Structure for two steered legs of a tabletop rover. X is outboard from centre (left as seen from the front), y aft from the foot of the body's nose, z above the table (mm).

- Body wall at X 77: M3 threads at y/z 5/92.5, 8/121, 122.5/117, 236.5/94, 236.5/123.5; 4.3 locating hole 9/112, slot 185/112; cable window 26 × 12 at 30/119.
- Vertical leg pivots at X 90, y 25 and 220: bearings 12 outside, 3.5 wide, 0.8 flanges, outer faces z 86 and 111.7.
- Servos 22.8 × 12.2, screws 27.8 apart, ears at z 100.9, shafts X 106, y 37 and 208.
- Board at X 84, holes 77 × 29 about y 122.5, z 92.
- Cover, a 2 mm shell over the frame, outer face X 125: from the side y -2 to 244 and z 82 to 130, its front leaning 3° forward from the foot, with a belly that slopes from y 55 and 206 at z 82 to y 64 and 166 at z 63.
- Cover's M3 screws, upward at X 83: 45/84, 122.5/65, 237.5/84.
- Headlight LED 3 across, X 98, z 99, its collar at y 4.2; backlight X 119, 227/112; stop switch 5.8 × 5.8 × 7, face X 119.5, 13/89.
- Wheel load 8.3 N, 21 outboard of the pivot, with 6.7 N sideways at the table.
- Ten yearly.

So many seats at different heights suit one powder-printed PA12 piece; ten a year rule out a mould.

A 2 mm wall lies on the body. Two pegs locate it and five M3 screws hold it. Each leg turns in a tower 17 mm across, reamed through at 11.95 mm so that both bearings press in on one line. Their centres are 22 mm apart. The lower one carries 6.7 × 110 / 22 + 8.3 × 21 / 22 = about 41 N. A 3 mm rib beside each tower takes the leg's moment to a pair of screws.

The servo hangs in a 4 mm deck. Its window is open outboard, so the servo is lowered 4.5 mm further out, where its lead passes the deck, and slid home.

Posts 5 mm long carry the board, and blocks take the inserts for the cover's screws. The stop switch sits in a pocket at the end of a bar that carries a blow on the button straight to the wall. Lamp and backlight have small brackets.

The model, in FreeCAD:

```python
"""Left pod frame.

The right frame is built at positive x and mirrored, so this one lies at negative x: the brief's X is -x here.
"""

import math
import FreeCAD as App
import Part
from FreeCAD import Vector

WALL = 2  # all sintered shells
GAP = 0.3  # between panels, and across a printed socket and what is glued into it
LEAN = 3  # the noses overhang their feet by this angle
BAY_X = 77
PORT_Y, PORT_Z, PORT_W, PORT_H = 30, 119, 26, 12  # harness window between bay and pod
INSERT_D = 4
INSERT_HOLE = 5.5
BOSS_D = 8
PILOT_2 = 1.6
M3_WIDE = 3.8  # where screws stand far apart in a print
FRAME_SCREWS = ((5, 92.5), (8, 121), (122.5, 117), (236.5, 94), (236.5, 123.5))  # y, z: a pair beside each leg
FRAME_PEGS, PEG_D = ((9, 112), (185, 112)), 4  # y, z
POD_FRONT = -2
POD_REAR = 244
POD_Z = 82
POD_TOP = 130
POD_R = 7
BELLY_Z, BELLY_YS, BELLY_R = 63, (55, 64, 166, 206), 6
LAMP_X = 98
LAMP_UP = 17
SCREEN_Y = 227
SCREEN_Z = 112
STOP_Y = 13
STOP_Z = 89
SWITCH_W = 5.8
SWITCH_L = 7
SWITCH_FACE = 119.5
COVER_SCREW_X, COVER_SCREWS = 83, ((45, POD_Z), (122.5, BELLY_Z), (237.5, POD_Z))  # y, z
LED_Y = 4.2
BACKLIGHT_X = 119
BACKLIGHT_H = 16
LEG_X = 90
AXLE_YS = (25, 220)
STEER_BEARING = (8, 12, 3.5, 13.6, 0.8)  # MF128
KINGPIN_SHOULDER_Z = 86
TOWER_D = 17
SECTOR_Z = 111.7
SERVO_OFFSET, SERVO_Z, DECK_T = (16, 12), 100.9, 4  # outboard and toward the pod's middle; the ears' seat
SERVO_SLIDE, SERVO_BOSS = 4.5, 5  # the servo is lowered so far outboard, where its lead passes the deck, and then slid home
BEARING_GRIP = 0.05
SERVO_L = 22.8
SERVO_W = 12.2
SERVO_HOLES = 27.8
SERVO_AXIS = 6.1
POD_BOARD_AT = (84, 122.5, 92)
POD_BOARD_HOLES = (77, 29)
FRAME_X = BAY_X + WALL  # outboard face of the pod frame's wall
TOWER_ZS = (KINGPIN_SHOULDER_Z + STEER_BEARING[4], SECTOR_Z - STEER_BEARING[4])
SERVO_MID = SERVO_AXIS - SERVO_L / 2
X, Y, Z = Vector(1, 0, 0), Vector(0, 1, 0), Vector(0, 0, 1)


def tan(degrees):
    return math.tan(math.radians(degrees))


def block(xs, ys, zs):
    """A rib, pad or pocket between three pairs of coordinates."""
    spans = (xs, ys, zs)
    return Part.makeBox(*[abs(b - a) for a, b in spans], Vector(*[min(span) for span in spans]))


def boss(starts, way, d, length):
    """Round bosses or holes from each start along way."""
    return [Part.makeCylinder(d / 2, length, Vector(*start), way) for start in starts]


def corners(size):
    return [(i * size[0] / 2, j * size[1] / 2) for i in (1, -1) for j in (1, -1)]


LAMP_Z = POD_Z + LAMP_UP


def plate(outline, inset=0):
    """A piece of the wall; the outline's corners are (y, z, radius), counterclockwise seen from +x."""
    points = [Vector(BAY_X, y, z) for y, z, r in outline]
    bends = []
    for i, point in enumerate(points):
        r = outline[i][2]
        before = (point - points[i - 1]).normalize()
        after = (points[(i + 1) % len(points)] - point).normalize()
        point = point + X.cross(before + after) * (inset / (1 + before.dot(after)))
        if r:
            r -= math.copysign(inset, before.cross(after).x)  # hollow corners grow
            half = before.getAngle(after) / 2
            setback = r * math.tan(half)
            middle = point + (after - before).normalize() * (r / math.cos(half) - r)
            bends.append((point - before * setback, middle, point + after * setback))
        else:
            bends.append((point,))
    edges = []
    for i, bend in enumerate(bends):
        if len(bend) == 3:
            edges.append(Part.Arc(*bend).toShape())
        edges.append(Part.LineSegment(bend[-1], bends[(i + 1) % len(bends)][0]).toShape())
    return Part.Face(Part.Wire(edges)).extrude(X * WALL)


def window(y, z, w, h, r):
    """A rounded window through the wall."""
    return plate([(y - w / 2, z - h / 2, r), (y + w / 2, z - h / 2, r), (y + w / 2, z + h / 2, r), (y - w / 2, z + h / 2, r)])


def pod_outline():
    """The pod from the side."""
    under = [(y, z, BELLY_R) for y, z in zip(BELLY_YS, (POD_Z, BELLY_Z, BELLY_Z, POD_Z))]
    return [(POD_FRONT, POD_Z, 0), *under, (POD_REAR, POD_Z, 0), (POD_REAR, POD_TOP, POD_R),
            (POD_FRONT - (POD_TOP - POD_Z) * tan(LEAN), POD_TOP, POD_R)]


def make_right_pod_frame():
    """Carries both legs, their servos, the board and the lamps."""
    servo_x, case_l, case_w = LEG_X + SERVO_OFFSET[0], SERVO_L / 2 + 0.25, SERVO_W / 2 + 0.25
    deck_zs, deck_x = (SERVO_Z - DECK_T, SERVO_Z), servo_x + SERVO_W / 2 + 2.4
    board_x, board_y, board_z = POD_BOARD_AT

    frame = plate(pod_outline(), WALL + 0.4)
    frame = frame.cut([
        window(PORT_Y, PORT_Z, PORT_W, PORT_H, 3),
        window(board_y, 98, 64, 18, 4),  # a window behind the board
        *boss([(BAY_X, y, z) for y, z in FRAME_SCREWS], X, M3_WIDE / 2 * 2, WALL),
    ])
    frame = frame.fuse(boss([(BAY_X, y, z) for y, z in FRAME_PEGS], -X, PEG_D, WALL)).removeSplitter()
    frame = frame.makeChamfer(0.5, [e for e in frame.Edges if abs(e.CenterOfMass.x - (BAY_X - WALL)) < 0.01])

    for y, inward in zip(AXLE_YS, (1, -1)):
        # bearing tower, and the deck in which the servo hangs
        tower = boss([(LEG_X, y, TOWER_ZS[0])], Z, TOWER_D, TOWER_ZS[1] - TOWER_ZS[0])
        web = block((FRAME_X, LEG_X), (y - TOWER_D / 2 + 2, y + TOWER_D / 2 - 2), TOWER_ZS)
        deck = block((FRAME_X, deck_x if inward > 0 else BACKLIGHT_X), (y - inward * 10.5, y + inward * 24), deck_zs)
        # a rib takes the leg's moment to its pair of screws
        rib_y = y - inward * 12 - 1.5
        profile = [(FRAME_X, TOWER_ZS[0]), (FRAME_X + 10, TOWER_ZS[0]), (FRAME_X + 10, SERVO_Z),
                   (FRAME_X + 3, POD_TOP - 3), (FRAME_X, POD_TOP - 3), (FRAME_X, TOWER_ZS[0])]
        rib = Part.Face(Part.makePolygon([Vector(x, rib_y, z) for x, z in profile])).extrude(Y * 3)
        case_y, window_zs = y + inward * (SERVO_OFFSET[1] + SERVO_MID), (SERVO_Z - DECK_T - 2.5, SERVO_Z)
        ears = [(servo_x, case_y + i * SERVO_HOLES / 2, SERVO_Z) for i in (1, -1)]
        frame = frame.fuse([*tower, web, deck, rib, *boss(ears, -Z, SERVO_BOSS, DECK_T + 2.5)]).removeSplitter()
        # the servo's window is open outboard, and the bar at the lead's end stops at its boss
        frame = frame.cut([
            *boss(ears, -Z, PILOT_2, DECK_T + 2.5),
            block((servo_x - case_w, servo_x + case_w + SERVO_SLIDE), (case_y - case_l, case_y + case_l), window_zs),
            block((servo_x + SERVO_BOSS / 2 + 0.1, BACKLIGHT_X), (y + inward * 3, y + inward * 24), window_zs),
            *boss([(LEG_X, y, TOWER_ZS[0])], Z, STEER_BEARING[1] - BEARING_GRIP, TOWER_ZS[1] - TOWER_ZS[0]),
        ]).removeSplitter()
    frame = frame.makeChamfer(0.3, [e for e in frame.Edges if isinstance(e.Curve, Part.Circle)
                                    and abs(2 * e.Curve.Radius - STEER_BEARING[1]) < 0.1])

    # headlight arm, backlight bracket and the stop switch's holder
    half = (SWITCH_W + GAP) / 2
    frame = frame.fuse([
        block((FRAME_X, LAMP_X + 4), (LED_Y - 2.5, LED_Y), (LAMP_Z - 3, LAMP_Z + 4)),
        block((BACKLIGHT_X - WALL, BACKLIGHT_X), (SCREEN_Y - 10, SCREEN_Y + 10), (SERVO_Z, SCREEN_Z + BACKLIGHT_H / 2)),
        block((FRAME_X, SWITCH_FACE), (STOP_Y - 3.5, STOP_Y + 1.5), (STOP_Z - 3, STOP_Z + 3)),  # takes a blow on the button to the wall
        block((SWITCH_FACE - SWITCH_L - 2.5, SWITCH_FACE), (STOP_Y - half - 1.5, STOP_Y + half + 1.5), (STOP_Z - half - 1.5, SERVO_Z)),
    ]).removeSplitter()
    frame = frame.cut([
        *boss([(LAMP_X, LED_Y, LAMP_Z)], -Y, 3 + GAP, 3),
        block((SWITCH_FACE - SWITCH_L, SWITCH_FACE), (STOP_Y - half, STOP_Y + half), (STOP_Z - half, STOP_Z + half)),
        block((SWITCH_FACE - SWITCH_L, SWITCH_FACE), (STOP_Y, STOP_Y + 2 * half), (STOP_Z - 1.5, STOP_Z + 1.5)),
    ])

    # posts for the board, and bosses for the cover's screws
    posts = [(board_x, board_y + u, board_z + v) for u, v in corners(POD_BOARD_HOLES)]
    pads = [block((FRAME_X, COVER_SCREW_X + BOSS_D / 2), (y - BOSS_D / 2, y + BOSS_D / 2), (z + WALL, z + WALL + INSERT_HOLE + 1))
            for y, z in COVER_SCREWS]
    frame = frame.fuse(boss(posts, -X, 5, board_x - FRAME_X) + pads).removeSplitter()
    frame = frame.cut(boss(posts, -X, PILOT_2, 5.5)
                      + boss([(COVER_SCREW_X, y, z + WALL) for y, z in COVER_SCREWS], Z, INSERT_D, INSERT_HOLE))
    return frame.removeSplitter()


result = make_right_pod_frame().mirror(Vector(0, 0, 0), X)
Part.show(result)
```
